Please design the piece that carries the rubber bumper across the front of a driverless tractor, 300 a year.

Datum: centreline, floor, and the rubber's seating plane (y = 0, rearward positive). The rubber bar is 416 mm long and sits at z = 73 to 105. Its tongue reaches down to z = 63 and has holes at z = 68, x = 0, ±90 and ±180. Two sprung guide pins at x = ±95, z = 86 carry your piece on spigots of 7 mm diameter and 4.8 mm length. Together they press forward with 20 to 50 N.

It moves back 17 mm until it lands on the apron, whose face is at y = 21. The apron runs from side plate to side plate, up to z = 102. Struck at one end, it must tilt and push the near pin alone. The side plates are at x = ±206. The beam behind has its top at z = 104. From z = 104.5 up the nose face is at y = 25, and outside x = ±122 it slants back to y = 69 at ±168. The gap this leaves must be covered from above.

Hard blows end on the apron, so the carrier needs a stiff, flat back more than a strong section. I take 4 mm S235, laser-cut, folded and powder-coated. At that thickness it reaches y = 4 and lands after exactly 17 mm. It also takes M4 threads directly for the five tongue screws.

Tilting sets the holes. With one pin at rest, the struck end at x = ±202 lands on the apron once the hole at the near pin has moved 17 × 190 / 297 = 10.9 mm. The 190 mm pitch then shortens by 190 - √(190² - 10.9²) = 0.31 mm. The holes are 7.8 mm on 7 mm spigots, which gives 0.8 mm. The same 0.8 mm is left along each spigot. As the plate slants on the spigots it uses up part of this play, but what is left would let it tilt freely for about 13 mm. The end lands first.

Only the two ends are folded back, as ears 63 mm wide and 37 mm deep. They cover the gap from x = ±139 outward and pass 1 mm above the beam. Square ears would have to start at ±155 to clear the slanting nose, and would leave 33 mm open on each side. So their inner rear corners are cut off by 16 mm at 45°. At x = ±139 the ears are still 37 - 16 = 21 mm deep and just reach the apron's face. The nose comes closest at x = ±155, where it stands at y = 25 + 33 × 44 / 46 = 56.6. At full travel the ear is at 37 + 17 = 54 there, which leaves 2.6 mm. When the struck end tilts onto the apron, this corner swings 2.3 mm inward but goes back only 14.3 mm, and 3.1 mm is left.

From ±122 to ±139 the carrier leaves the gap open from above, 17 mm wide in front of the apron, because a rigid ear that covered it would hit the nose. I ask the nose's designer for a flap of 3 mm rubber there, on each slanting face from x = ±122 to ±143 and forward to y = 4. Without it the brief is missed there. Its underside is at z = 111, 2 mm above the carrier, and it laps 4 mm over the ears. It is glued on by an upstand that ends at z = 123, just below the lamp windows. It must be soft: once the carrier has landed, the rubber bar's front is only 23 - 17 + 4 = 10 mm ahead of the flap's edge, and a leg that squeezes the bar further can touch it.
 The ears end at x = ±202, so 4 mm is left at each side plate for the tilt. Slots 4 mm wide separate the bends from the upright middle.

The model, in CadQuery:

```python
"""Bumper carrier."""

import cadquery as cq

WIDTH = 420
PANEL = 4
PLATE = 8
OUT = WIDTH / 2  # outer face of a side plate
IN = OUT - PANEL  # its inner face
BEAM_Z = 96
BEAM_TOP = BEAM_Z + PLATE
BAR_Z = 89
BAR_H = 32
BAR_DEPTH = 23
TONGUE = 10
CARRIER_Y = BAR_DEPTH
EAR_Z, EAR_X, EAR_END, CARRIER_X = BEAM_TOP + 1, 139, 60, IN - 4  # the ears have room to rock between the side plates
EAR_CUT = 16  # off the ears' inner rear corners, which clear the slanting nose at full travel
BAR_SCREWS = [(x, BAR_Z - BAR_H / 2 - TONGUE / 2) for x in range(-180, 181, 90)]
GUIDE_X = 95
GUIDE_Z = 86
GUIDE_SPIGOT, ROCK = 7, 0.8  # the carrier hangs on the pins' spigots with so much play, and rocks when one end is struck

SIDE = (-1, 1)

foot, top = BAR_Z - BAR_H / 2 - TONGUE, EAR_Z + PANEL
rear = EAR_END - CARRIER_Y

# the bent sheet: inner radius PANEL, outer radius 2 * PANEL
carrier = (
    cq.Workplane("YZ")
    .moveTo(rear, top)
    .lineTo(2 * PANEL, top)
    .tangentArcPoint((0, top - 2 * PANEL), relative=False)
    .lineTo(0, foot)
    .lineTo(PANEL, foot)
    .lineTo(PANEL, top - 2 * PANEL)
    .tangentArcPoint((2 * PANEL, top - PANEL), relative=False)
    .lineTo(rear, top - PANEL)
    .close()
    .extrude(CARRIER_X, both=True)
)

# only the ends are folded back
carrier = carrier.cut(
    cq.Workplane("XY", origin=(0, 0, top - 2 * PANEL - 2))
    .box(2 * EAR_X, EAR_END, 2 * PANEL + 2, centered=(True, False, False))
)
carrier = (
    carrier.edges("|Z")
    .edges(">Y")
    .filter(lambda e: abs(e.Center().x) < EAR_X + 1)
    .chamfer(EAR_CUT)
)
carrier = carrier.union(
    cq.Workplane("XY", origin=(0, 0, foot))
    .box(2 * (EAR_X - PANEL), PANEL, top - foot, centered=(True, False, False))
)

screws = cq.Workplane("XZ").pushPoints(BAR_SCREWS).circle(4 / 2).extrude(-PANEL)
guides = (
    cq.Workplane("XZ")
    .pushPoints([(s * GUIDE_X, GUIDE_Z) for s in SIDE])
    .circle((GUIDE_SPIGOT + ROCK) / 2)
    .extrude(-PANEL)
)

result = carrier.cut(screws).cut(guides)
```
